In a robot vacuum, a motor above the brush roller drives it through gears at one end. This part carries motor and gears.

Datum: the roller's axis, at the outer face of its chamber's end wall. Millimetres, x outward, y forward, z up.
- Motor: 27.7 across, inboard, shaft at y 6, z 39; 10 mm spigot, two M2.5 threads 16 apart.
- Gears, between x 3.6 and 12.4: 22.4 across on the roller's axis; 19.6 at (−3.2, 19.3); 27.8 at (11.7, 23.2). The last two turn on fixed 2 mm pins.
- Roller bearing 10 × 15 × 4, x −0.8 to 3.2, in an 18.4 mm notch of the end wall.
- Chamber posts: tops at z 8.8, x −4.2, y 27 and −27.2.
- A flat cover closes the gears at x 12.6.
- The module drops until this part meets a stop 13.4 from the roller's axis.
- Peak roller torque 0.13 N m; dust and hair.
- 300,000 a year.

Gear centres must hold, so one moulding carries the motor, both pins and the bearing. Injection-moulded ABS is stiff enough: at peak torque the last gear's teeth carry 0.13/0.0105 = 12 N.

The case is a cup with a 1.8 mm back and walls of about 1.6, which leave at least 0.4 round the gear tips. Round the roller's gear the outside has a radius of 13.4, and that wall is what meets the stop.

An 18 mm boss fills the chamber's notch and holds the bearing in a 14.92 mm bore, a press fit against a shoulder. The two pins press into 1.98 mm holes, 2.2 deep; the cover supports their far ends.

The motor's spigot centres in a 10.1 mm hole. Two ears reach 8.2 inboard over the posts and are screwed from above. Their holes lie across the mould's draw, so one slide forms both. Three pilot holes in the rim take the cover's screws.

The model, in CadQuery:

```python
"""Roller gear case. Here x is forward, y down and z outward; the roller's axis is at x 30, y 79, and the outer face of the chamber's end wall at z 81.2."""

import math
import cadquery as cq

DRAFT, DEEP_DRAFT, SEAT_DRAFT = 1, 0.6, 0.7  # usual, on tall walls, in bores and on journals
THIN = 1.6
PRESS = 0.04  # half the bearing's interference on its diameter at the shoulder, which keeps it in as well
LEAD_IN = 0.3
BIG_CLEAR = 3.2
SMALL_PILOT = 1.7
SMALL_BOSS = 5.0
GEAR_PIN_SEAT = 1.98
CAN_385_BOSS = 10
CAN_385_PITCH = 16
ROLLER = (30, 79)
SOCKET_BEARING = (10, 15, 4)
ROLLER_MOTOR = (36, 40)
ROLLER_STAGES = (0.6, 11, 45), (0.7, 18, 26), (0.7, 26, 30)  # 6.8 : 1 through an idler
GEARCASE_X = 81.6
GEARCASE_IN = 83.4
GEARCASE_RIM = 93.8
GEARCASE_EARS, EAR_Z = [(77, 57), (77, 2.8)], 70.2
ROLLER_GEAR_X, SOCKET_BEARING_X, ROLLER_PIN_X = 84.8, 80.4, 82.3


def polar(r, angle, at=(0, 0)):
    return at[0] + r * math.cos(math.radians(angle)), at[1] + r * math.sin(math.radians(angle))


def bearing_to(a, b):
    return math.degrees(math.atan2(b[1] - a[1], b[0] - a[0]))


def meet(a, ra, b, rb, side):
    """The point ra from a and rb from b, left (1) or right (-1) of the line from a to b."""
    d = math.dist(a, b)
    return polar(ra, bearing_to(a, b) + side * math.degrees(math.acos((ra * ra + d * d - rb * rb) / (2 * ra * d))), a)


def discs(d, places, z0, z1, draft=0):
    """Round pads or straight holes from z0 to z1, d across at z0."""
    return cq.Workplane(origin=(0, 0, z0)).pushPoints(places).circle(d / 2).extrude(z1 - z0, taper=draft)


def hull(circles, z):
    """The outline of a band round circles (centre, radius), at height z."""
    outer = [max(circles, key=lambda c: c[0][0] * math.cos(t) + c[0][1] * math.sin(t) + c[1]) for t in (math.radians(k + 0.3) for k in range(360))]
    outer = [c for c, before in zip(outer, outer[-1:] + outer) if c is not before]
    ways = [bearing_to(a, b) - math.degrees(math.acos((ra - rb) / math.dist(a, b))) for (a, ra), (b, rb) in zip(outer, outer[1:] + outer[:1])]
    outline = cq.Workplane(origin=(0, 0, z)).moveTo(*polar(outer[0][1], ways[-1], outer[0][0]))
    for k, (c, r) in enumerate(outer):
        following, rf = outer[(k + 1) % len(outer)]
        middle = ways[k - 1] + (ways[k] - ways[k - 1]) % 360 / 2
        outline = outline.threePointArc(polar(r, middle, c), polar(r, ways[k], c)).lineTo(*polar(rf, ways[k], following))
    return outline.close()


def grown(circles, by, z):
    return hull([(c, r + by) for c, r in circles], z)


def centres(stage):
    """The centre distance of a stage (module, pinion's teeth, wheel's teeth)."""
    return stage[0] * (stage[1] + stage[2]) / 2


def wheel_tip(stage):
    return stage[0] * (stage[2] / 2 + 1)


def taper(depth):
    return abs(depth) * math.tan(math.radians(SEAT_DRAFT))


def bores(places, r0, r1, z0, z1):
    """Cored holes from their mouth at z0 down to z1, with a lead-in; r0 is the radius below the lead-in, r1 at the far end."""
    profile = [(0, z0), (r0 + LEAD_IN, z0), (r0, z0 - LEAD_IN), (r1, z1), (0, z1)]
    bore = cq.Workplane("XZ").polyline(profile).close().revolve(360, (0, 0, 0), (0, 1, 0)).val()
    return cq.Workplane().pushPoints(places).eachpoint(lambda loc: bore.moved(loc))


ROLLER_GEAR = meet(ROLLER, 26, ROLLER_MOTOR, centres(ROLLER_STAGES[0]), 1)
ROLLER_IDLER = meet(ROLLER, centres(ROLLER_STAGES[2]), ROLLER_GEAR, centres(ROLLER_STAGES[1]), -1)
ROLLER_AXES = [ROLLER_MOTOR, ROLLER_GEAR, ROLLER_IDLER, ROLLER]
ROLLER_MOTOR_ANGLE = bearing_to(ROLLER_MOTOR, ROLLER_GEAR) + 90
ROLLER_MOTOR_SCREWS = [polar(s * CAN_385_PITCH / 2, ROLLER_MOTOR_ANGLE, ROLLER_MOTOR) for s in (1, -1)]
GEARCASE_ROOM = [(ROLLER_MOTOR, 11.4), *[(c, wheel_tip(s) + 0.6) for c, s in zip(ROLLER_AXES[1:], ROLLER_STAGES)]]
GEARCASE_SCREWS = [polar(14.3, 205, ROLLER_MOTOR), polar(14.2, 187, ROLLER), polar(15.9, 10, ROLLER)]

# walls and screw bosses
case = grown(GEARCASE_ROOM, THIN, GEARCASE_IN).extrude(GEARCASE_RIM - GEARCASE_IN, taper=DRAFT)
case = case.union(discs(SMALL_BOSS + 0.4, GEARCASE_SCREWS, GEARCASE_IN, GEARCASE_RIM, DRAFT))

# end plate, with the strip that carries the ears
plate = grown(GEARCASE_ROOM, THIN, GEARCASE_X).extrude(GEARCASE_IN - GEARCASE_X)
plate = plate.union(discs(SMALL_BOSS + 0.4, GEARCASE_SCREWS, GEARCASE_X, GEARCASE_IN))
strip = (
    cq.Workplane(origin=(-0.6, EAR_Z - 9, GEARCASE_X))
    .box(61, 11, GEARCASE_IN - GEARCASE_X, centered=False)
    .edges("|Z")
    .fillet(1.5)
)
case = case.union(plate.union(strip))

# room for the gears
case = case.cut(grown(GEARCASE_ROOM, 0, GEARCASE_RIM).extrude(GEARCASE_IN - GEARCASE_RIM, taper=DRAFT))

# ears
ears = (
    cq.Workplane(origin=(0, 0, GEARCASE_X))
    .pushPoints([(y, EAR_Z - 1.125) for _, y in GEARCASE_EARS])
    .rect(6.2, 2.35)
    .extrude(GEARCASE_EARS[0][0] - 3.6 - GEARCASE_X, taper=DEEP_DRAFT)
)
case = case.union(ears)

# bearing housing and gear pin bosses
case = case.union(discs(18, [ROLLER], SOCKET_BEARING_X - 1, ROLLER_GEAR_X - 0.3))
case = case.union(discs(5, [ROLLER_GEAR, ROLLER_IDLER], GEARCASE_IN, ROLLER_GEAR_X - 0.3))

# bearing and gear pin seats
seat_r = SOCKET_BEARING[1] / 2 - PRESS
seat_top = ROLLER_GEAR_X - 0.3
case = case.cut(bores([ROLLER], seat_r + taper(seat_top - SOCKET_BEARING_X), seat_r, seat_top, SOCKET_BEARING_X))
case = case.cut(discs(13.2, [ROLLER], SOCKET_BEARING_X, SOCKET_BEARING_X - 1))
case = case.cut(bores([ROLLER_GEAR, ROLLER_IDLER], GEAR_PIN_SEAT / 2, GEAR_PIN_SEAT / 2, seat_top, ROLLER_PIN_X))

# motor boss and screws
case = case.cut(discs(CAN_385_BOSS + 0.1, [ROLLER_MOTOR], GEARCASE_X, GEARCASE_IN))
case = case.cut(discs(2.8, ROLLER_MOTOR_SCREWS, GEARCASE_X, GEARCASE_IN))

# pilot holes for thread-forming screws; SMALL_PILOT across where the thread grips
pilot_r = SMALL_PILOT / 2 + taper(2.5)
case = case.cut(bores(GEARCASE_SCREWS, pilot_r, pilot_r - taper(GEARCASE_RIM - GEARCASE_IN), GEARCASE_RIM, GEARCASE_IN))

# ear holes
ear_holes = (
    cq.Workplane("XZ", origin=(0, EAR_Z + 1, 0))
    .pushPoints([(y, x) for x, y in GEARCASE_EARS])
    .circle(BIG_CLEAR / 2)
    .extrude(4)
)
case = case.cut(ear_holes)

result = case
```
